A small motor drives a gear train through this pinion. Heights are from the step on the motor's shaft where its flat begins.

1. Shaft: 1.5 mm, with a flat 0.15 deep over its last 3.0 mm.
2. It drives a brass wheel of 34 teeth, module 0.3, 20°, shifted in by 0.45 module, at 6.45 mm centres and a ratio of 34:9. The wheel's face lies at 1.7 to 2.7 and floats 0.15 each way.
3. Torque 6 mN m at stall; up to 20,000 rpm, greased.
4. Another wheel is lowered past it in assembly. Its tips come within 2.05 mm of the shaft's axis, and it then runs at -0.3 to 1.1.
5. Module 0.3 is the finest we can cut.
6. We need 50,000 a year.

The tooth load is only 6 / 1.35 = 4.4 N, which greased brass can take, and brass turns and hobs quickly. Nine teeth need a shift of +0.45 module to escape nearly all undercut, and this matches the wheel's. The tips are turned down slightly to 3.48 mm across, so the passing wheel clears them by 0.3.

The teeth are 1.6 long, from 1.4 to 3.0, and cover the wheel's face by 0.3 at each side, more than its float. Below them is a plain hub of 2.2 mm, just under the root diameter, so the hob runs out freely.

The wall between bore and root is only 0.36 mm. A normal press fit would overstrain it, so the bore is just 0.005 tight, for an estimated 260 MPa of hoop stress. The broached flat carries the torque, and the step on the shaft sets the height.

The part in FreeCAD (millimetres):

```python
"""Motor pinion. The flat in its bore drives it, and it stops on the step where the shaft's flat ends."""

import FreeCAD as App
import Part
from FreeCAD import Vector
from math import acos, cos, pi, radians, sin, tan

PINION_PRESS = 0.005
MOTOR_SHAFT = 1.5
MOTOR_FLAT = 0.15
STAGES = {1: (0.3, 9, 34), 2: (0.3, 9, 32), 3: (0.3, 9, 32), 4: (0.4, 9, 40)}
PRESSURE_ANGLE, SHIFT, TIP_CUT = 20.0, 0.45, 0.15  # pinions are shifted out and wheels in; the pinions' tips are turned down to a land of 0.47 module
MOTOR_PINION_L, MOTOR_PINION_T, MOTOR_HUB_D = 3.0, 1.6, 2.2


def polar(r, angle, z):
    return Vector(r * cos(angle), r * sin(angle), z)


def pinion_form(stage):
    """Module, teeth, shift, backlash, pressure angle, and how far the tips are cut down, in modules."""
    return (STAGES[stage][0], STAGES[stage][1], SHIFT, 0.0, PRESSURE_ANGLE, TIP_CUT)


def tip_d(form):
    return form[0] * (form[1] + 2 + 2 * form[2] - 2 * form[5])


def root_d(form):
    return form[0] * (form[1] - 2.5 + 2 * form[2])


def half_tooth(form, r):
    """Half the angle that an involute tooth takes at radius r."""
    module, teeth, shift, backlash, angle, _ = form
    a = radians(angle)
    roll = acos(min(1.0, module * teeth * cos(a) / 2 / r))
    return (pi / 2 + 2 * shift * tan(a) - backlash / module) / teeth + (tan(a) - a) - (tan(roll) - roll)


def gear_outline(form, z):
    """Involute teeth at height z, the first on +X."""
    module, teeth, _, _, angle, _ = form
    root, tip = root_d(form) / 2, tip_d(form) / 2
    foot = max(root, module * teeth * cos(radians(angle)) / 2)
    flank = (foot, 0.6 * foot + 0.4 * tip, tip)
    pitch, gap = 2 * pi / teeth, half_tooth(form, foot)
    edges = []
    for k in range(teeth):
        at = 2 * pi * k / teeth
        rising = [polar(r, at - half_tooth(form, r), z) for r in flank]
        land = [polar(tip, at + side * half_tooth(form, tip), z) for side in (-1, 0, 1)]
        falling = [polar(r, at + half_tooth(form, r), z) for r in reversed(flank)]
        bottom = [polar(root, at + turn, z) for turn in (gap, pitch / 2, pitch - gap)]
        if foot > root:
            edges.append(Part.LineSegment(polar(root, at - gap, z), rising[0]).toShape())
        edges += [Part.Arc(*points).toShape() for points in (rising, land, falling)]
        if foot > root:
            edges.append(Part.LineSegment(falling[-1], bottom[0]).toShape())
        edges.append(Part.Arc(*bottom).toShape())
    return Part.Face(Part.Wire(edges))


def flatted(d, length):
    """The motor's shaft where its pinion sits."""
    shaft = Part.makeCylinder(d / 2, length)
    return shaft.cut(Part.makeBox(d, 2 * d, length + 2, Vector(d / 2 - MOTOR_FLAT, -d, -1)))


hub = Part.makeCylinder(MOTOR_HUB_D / 2, MOTOR_PINION_L - MOTOR_PINION_T)
gear = gear_outline(pinion_form(1), MOTOR_PINION_L - MOTOR_PINION_T).extrude(Vector(0, 0, MOTOR_PINION_T))
part = hub.fuse(gear).removeSplitter()
part = part.cut(flatted(MOTOR_SHAFT - PINION_PRESS, MOTOR_PINION_L))

result = part.removeSplitter()
Part.show(result)
```
